A full 20 L tank is lowered by its handle into a bay in the drone's frame, often in a hurry. It rests on other parts. Yours only guides it in and keeps it from knocking fore and aft.

The bay's front and rear walls are flat aluminium plates, 76 mm high; take their lower edge as datum. The tank's plastic wall stands 10 mm from each plate, and its bottom edge is rounded to 20 mm. Two pads go on each plate, centred 38 mm up and 80 mm either side of the middle, so 2,000 a year. The tank must still lift out freely when it is wet and dirty.

Allow 200 N on a pad when the loaded drone is jolted. Pesticide drips down here.

To let the tank out freely, the pad must not touch it at rest. It is 9 mm thick in the 10 mm gap, so the tank can move 1 mm before it meets rubber.

The danger is the way in: a square top edge would catch the tank's bottom. The uppermost 14 mm of the pad therefore slope back from 9 mm thick to 2 mm, about 27° from the wall, and the slope pushes the tank toward the middle as it drops.

The pad is 60 mm wide and 56 mm high, and ends 10 mm short of the plate's edges. Below the ramp, 60 × 42 mm is left to bear. With 200 N that is 0.08 MPa, gentle on a plastic wall.

EPDM stands weather and wet, and water-based spray. The oils and solvents in some pesticides swell it, and there is only 1 mm to spare: rinse such drips off, and replace a pad that has swollen until it touches the tank. The ramp rules out cutting from sheet, so the pad is pressed in a mould, with slightly drafted sides, and bonded to the plate by its flat back.

The model, in build123d:

```python
"""Tank pad. Its ramp leads the tank in.

The origin is the middle of its back, 38 mm above the plate's lower edge; y points up and z toward the tank.
"""

from build123d import *

DRAFT = 1
TANK_PAD = (60, 56, 9)
TANK_PAD_RAMP = (14, 7)

top, thick, (run, fall) = TANK_PAD[1] / 2, TANK_PAD[2], TANK_PAD_RAMP
with BuildPart() as part:
    with BuildSketch():
        RectangleRounded(*TANK_PAD[:2], 4)
    extrude(amount=thick, taper=DRAFT)
    with BuildSketch(Plane.YZ):
        Polygon((top - run, thick), (top, thick - fall), (top, thick), align=None)
    extrude(amount=TANK_PAD[0], both=True, mode=Mode.SUBTRACT)

result = part.part
```
